One piece is to serve as a chair's left rear leg and left back upright. From the middle of its foot, with x forward, y outward and z up, its axis passes a round seat's rim at (36, −17, 442), where a radial M6 bolt with an 18 mm washer holds it; three 20 mm rails with tenons 13.9 across and 15 long meet it at (27, −2, 587), (12, 20, 769) and (8, 26, 824), level and running inward, turned 12° to the rear. A 4 × 35 round-head screw, driven through the post from outside, holds the top rail's tenon. A 19 mm brace is screwed to its outer side at 542 and 567 mm, and a 15 mm thick one to its inner side at 233 and 256 mm, facing the opposite front leg. The sitter's back pushes it rearward with 225 N at 769 mm; 3,000 a year.

A joint at seat height would sit where the bending is greatest, 225 × 0.327 = 74 N·m, so the grain runs unbroken from floor to top. Beech rod of 32 mm is steam bent to R1000, through 15° in one plane, so the post can lie flat on the router for tapering and boring.

The weakest place is the bolt. Its 6.6 mm hole and the 3 mm deep washer flat leave a section modulus of about 1,900 mm³, which gives 39 MPa.

Below the bend the post tapers to 26 mm at the foot, with a 1.5 mm chamfer against splitting when dragged. The rail sockets are 14 across and 16 deep, with about 9 mm of wood behind them at the thinnest. Each has a 20.25 mm housing, so the rail's full section, not only its tenon, carries the push. A shallow flat low on the inner side seats the brace there. The post is painted, with glue faces bare.

The model, in CadQuery:

```python
"""Left post."""

import cadquery as cq
from math import asin, atan2, cos, hypot, radians, sin, tan

POST_FOOT, POST_KNEE, POST_TOP = cq.Vector(-188, 135, 0), cq.Vector(42, -25, 395), cq.Vector(5, 31, 863)
POST_D, POST_FOOT_D, POST_BEND, POST_TOP_ROUND = 32, 26, 1000, 4
FOOT_CHAMFER = 1.5
FLAT_RUNOUT = 10  # radius at both ends of the flats on posts and legs
LEG_CIRCLE, LEG_ANGLE = 162, 45
RAIL_Z = {"top": 824, "middle": 769, "lower": 587}
RAIL_SWEEP = 12
RAIL_SHOULDER, RAIL_HOUSING_D = 10.5, 20.25  # the shoulder is housed, this far from the post's axis
RAIL_SOCKET_D, RAIL_SOCKET_DEPTH, RAIL_TENON_L = 14, 16, 15
BRACE_D = 19
BRACE_BEARING = 85  # where it lies on the post
BRACE_SINK = 3.5  # it is hollowed this deep to lie on post and rim
BRACE_SCREW_Z = (567, 542)
ARCH_T = 15
ARCH_SCREW_Z = (256, 233)
ARCH_SINK = 1.2  # each end lies on a flat of its leg
ARCH_FLAT_TOP_Z, POST_FLAT_Z = 278, 206  # the flat begins below the arch's tip, so that the arch slides up onto it
RAIL_SCREW_HEAD_D, RAIL_SCREW_CLEAR_D = 8, 4.5
ARCH_SCREW_L, ARCH_PILOT_D = 40, 2.8
BRACE_SCREW_L, BRACE_PILOT_D = 40, 3.5
PILOT_EXTRA, DRILL_POINT = 1, 118
SPOT_PLAY, SPOT_DEPTH, BOLT_FLAT_DEPTH = 0.5, 1.5, 3  # flat seats under the heads on posts and braces
BOLT_Z = 442
BOLT_HOLE_D = 6.6
WASHER_D = 18
Y, Z = cq.Vector(0, 1, 0), cq.Vector(0, 0, 1)


def radial(angle):
    return cq.Vector(cos(radians(angle)), sin(radians(angle)), 0)


def level(v):
    """The horizontal direction of v."""
    return cq.Vector(v.x, v.y, 0).normalized()


def square_to(v, axis):
    return (v - axis * v.dot(axis)).normalized()


def at_height(point, way, z):
    return point + way * ((z - point.z) / way.z)


def edge_on(point, out):
    """A plane with x up the rod and y out of the wood."""
    up = square_to(Z, out)
    return cq.Plane(point, up, up.cross(out))


def drilled(mouth, out, d, depth):
    """What a twist drill takes away, with its point."""
    point = d / 2 / tan(radians(DRILL_POINT / 2))
    return (
        cq.Workplane(edge_on(mouth, out))
        .polyline([(0, d), (0, -depth - point), (d / 2, -depth), (d / 2, d)])
        .close()
        .revolve(360, (0, 0), (0, 1))
    )


def pilot(head, out, through, length, d):
    """The pilot hole under a screw that first passes through so much wood. It is drilled at assembly, through the fitted piece."""
    return drilled(head - out * through, out, d, length - through + PILOT_EXTRA)


def flat_bottomed(mouth, out, d, depth):
    return cq.Workplane(cq.Plane(mouth - out * depth, normal=out)).circle(d / 2).extrude(depth + d / 2)


def flattened(start, out, length):
    """What the cutter takes from a rod to leave a flat."""
    return (
        cq.Workplane(edge_on(start, out))
        .center(length / 2, FLAT_RUNOUT)
        .slot2D(length + 2 * FLAT_RUNOUT, 2 * FLAT_RUNOUT)
        .extrude(POST_D / 2, both=True)
    )


# The centre line, from the middle of the foot: a straight, an arc and a straight
POST_RISE, POST_RAKE = POST_KNEE.normalized(), (POST_TOP - POST_KNEE).normalized()
reach = POST_BEND * tan(POST_RISE.getAngle(POST_RAKE) / 2)
BEND_START, BEND_END = POST_KNEE - POST_RISE * reach, POST_KNEE + POST_RAKE * reach
POST_TAPER = (POST_D - POST_FOOT_D) / 2 / BEND_START.Length

# The bolt goes through the bend
bend_in = square_to(POST_RAKE, POST_RISE)
turn = atan2(bend_in.z, POST_RISE.z) + asin(
    ((BOLT_Z - BEND_START.z) / POST_BEND - bend_in.z) / hypot(bend_in.z, POST_RISE.z)
)
POST_AT_BOLT = BEND_START + POST_RISE * (POST_BEND * sin(turn)) + bend_in * (POST_BEND * (1 - cos(turn)))
BOLT_OUT = level(POST_FOOT + POST_AT_BOLT)
BOLT_SEAT = POST_AT_BOLT + BOLT_OUT * (POST_D / 2 - BOLT_FLAT_DEPTH)


def post_axis(z):
    """The middle of the left post at a height on one of its straights."""
    return at_height(POST_KNEE, POST_RAKE if z > POST_KNEE.z else POST_RISE, z)


RAIL_OUT = radial(90 - RAIL_SWEEP)
RAIL_SHOULDERS = [post_axis(z) - RAIL_OUT * RAIL_SHOULDER for z in RAIL_Z.values()]
RAIL_SCREW = post_axis(RAIL_Z["top"]) + RAIL_OUT * (POST_D / 2 - SPOT_DEPTH)
RAIL_SCREW_GRIP = POST_D / 2 - SPOT_DEPTH + RAIL_SHOULDER - RAIL_TENON_L
BRACE_OUT = square_to(radial(BRACE_BEARING), POST_RAKE)


def brace_on_post(z):
    return at_height(post_axis(z) + BRACE_OUT * ((POST_D + BRACE_D) / 2 - BRACE_SINK), POST_RAKE, z)


BRACE_SCREWS = [brace_on_post(z) + Y * (BRACE_D / 2 - SPOT_DEPTH) for z in BRACE_SCREW_Z]
BRACE_GRIP = BRACE_D - SPOT_DEPTH - BRACE_SINK

# The arch runs from the post to the opposite front leg
LEG_SOCKET = radial(-LEG_ANGLE) * LEG_CIRCLE - POST_FOOT
ARCH_GRIP_Z = sum(ARCH_SCREW_Z) / 2
ARCH_ON_POST = post_axis(ARCH_GRIP_Z)
DIAGONAL = level(LEG_SOCKET - ARCH_ON_POST)
post_r = POST_FOOT_D / 2 + POST_TAPER * ARCH_GRIP_Z / POST_RISE.z
up = (DIAGONAL * POST_RISE.dot(DIAGONAL) + Z * POST_RISE.z).normalized()
inward = square_to(DIAGONAL, up)
ARCH_END = ARCH_ON_POST + inward * (post_r - ARCH_SINK + ARCH_T / 2)
ARCH_UP = (up + inward * POST_TAPER).normalized()
ARCH_INWARD = square_to(DIAGONAL, ARCH_UP)
ARCH_SCREWS = [at_height(ARCH_END, ARCH_UP, z) + ARCH_INWARD * (ARCH_T / 2) for z in ARCH_SCREW_Z]
ARCH_FLAT = at_height(ARCH_END, ARCH_UP, POST_FLAT_Z) - ARCH_INWARD * (ARCH_T / 2)

# The bend and the back, with a rounded top
path = cq.Wire.assembleEdges(
    [cq.Edge.makeTangentArc(BEND_START, POST_RISE, BEND_END), cq.Edge.makeLine(BEND_END, POST_TOP)]
)
post = (
    cq.Workplane(cq.Plane(BEND_START, normal=POST_RISE))
    .circle(POST_D / 2)
    .sweep(path)
    .faces(">Z")
    .edges()
    .fillet(POST_TOP_ROUND)
)

# The tapered shin, cut level at the floor
shin = cq.Solid.makeCone(
    POST_FOOT_D / 2 - POST_TAPER * POST_D,
    POST_D / 2,
    BEND_START.Length + POST_D,
    POST_RISE * -POST_D,
    POST_RISE,
)
below = cq.Workplane("XY").rect(4 * POST_D, 4 * POST_D).extrude(-2 * POST_D)
post = post.union(shin).cut(below).faces("<Z").edges().chamfer(FOOT_CHAMFER)

# Rail housings and sockets
for shoulder in RAIL_SHOULDERS:
    post = post.cut(flat_bottomed(shoulder, -RAIL_OUT, RAIL_HOUSING_D, 0))
    post = post.cut(flat_bottomed(shoulder, -RAIL_OUT, RAIL_SOCKET_D, RAIL_SOCKET_DEPTH))

# The flat seat under the rail screw's head, and the hole for its shank
post = post.cut(flat_bottomed(RAIL_SCREW, RAIL_OUT, RAIL_SCREW_HEAD_D + SPOT_PLAY, 0))
post = post.cut(flat_bottomed(RAIL_SCREW, RAIL_OUT, RAIL_SCREW_CLEAR_D, RAIL_SCREW_GRIP))

# Flats for the arch and the bolt's washer
post = post.cut(flattened(ARCH_FLAT, ARCH_INWARD, ARCH_FLAT_TOP_Z - POST_FLAT_Z))
post = post.cut(flattened(BOLT_SEAT - Z * (WASHER_D / 2), BOLT_OUT, WASHER_D))

# Bolt hole and pilot holes
post = post.cut(drilled(BOLT_SEAT, BOLT_OUT, BOLT_HOLE_D, POST_D))
for head in BRACE_SCREWS:
    post = post.cut(pilot(head, Y, BRACE_GRIP, BRACE_SCREW_L, BRACE_PILOT_D))
for head in ARCH_SCREWS:
    post = post.cut(pilot(head, ARCH_INWARD, ARCH_T, ARCH_SCREW_L, ARCH_PILOT_D))

result = post
```
